Hips and knees of a toy robot click between three stances, and this sliding part does the holding: at least 0.1 N m at a radius of 16 mm, yet a child's hand must be able to move the joint either way. It works in a greased pocket, 6.6 mm along the motion by 4.8 mm at its mouth and 7.9 mm deep, over a coil spring 4 mm across that stands on the pocket's floor and gives 10 N at a length of 7 mm. From that floor, the opposing ribs lie at 9.1 mm and have V notches with 35° flanks whose points reach 10.2 mm; with four in each toy, 240,000 are made a year.

A flank of 35° under 10 N resists with 10 × tan 35° = 7 N, so the joint holds 7 × 16 = 112 N mm before friction, and it gives way equally in both directions. I match the nose to the notch, so that it seats on both flanks and leaves little play. Its tip is rounded to 0.8 mm, which keeps it off the notch's point and lets it ride smoothly over the lands.

The pocket is short, and a pawl standing on top of its spring would have little guidance. So it straddles the spring: two legs reach down beside it to 1.6 mm from the floor. To pass a land the pawl drops about 1 mm, which still leaves the legs clear.

The body is 6.4 x 4.4 mm, with 0.2 mm of play along the motion at the mouth, and narrows slightly toward the heel. Acetal runs well on greased ABS. The outline is the same through the whole thickness, so it moulds flat, parted through its middle.

CAD program (build123d, mm):

```python
"""Detent pawl. z from the floor of its pocket, x the way the joint moves. It straddles its spring, and its nose seats on both flanks of a notch.."""

import math
from collections import namedtuple
from build123d import *

Coil = namedtuple("Coil", "d wire coils free fitted")
DETENT_SPRING = Coil(4, 0.6, 6, 8.8, 7)  # 10 N: a hip holds 0.2 N m, a knee 0.3
PAWL_W = 6.4
PAWL_T = 4.4
PAWL_SLOPE = 35
PAWL_HEEL = 1.6
PAWL_NOSE = 10.2


def roof(x):
    """The height of a pawl's flank."""
    return PAWL_NOSE - abs(x) * math.tan(math.radians(PAWL_SLOPE))


w, fork = PAWL_W / 2, DETENT_SPRING.d / 2 + 0.1
side = [(w, roof(w)), (w - 0.08, PAWL_HEEL + 0.3), (w - 0.35, PAWL_HEEL), (fork + 0.2, PAWL_HEEL), (fork, PAWL_HEEL + 0.3), (fork, DETENT_SPRING.fitted)]
with BuildPart() as pawl:
    with BuildSketch(Plane.XZ) as outline:
        Polygon((0, PAWL_NOSE), *((-x, z) for x, z in side), *side[::-1], align=None)
        fillet(outline.vertices().sort_by(Axis.Y)[-1], 0.8)
    extrude(amount=PAWL_T / 2, both=True)

result = pawl.part
```
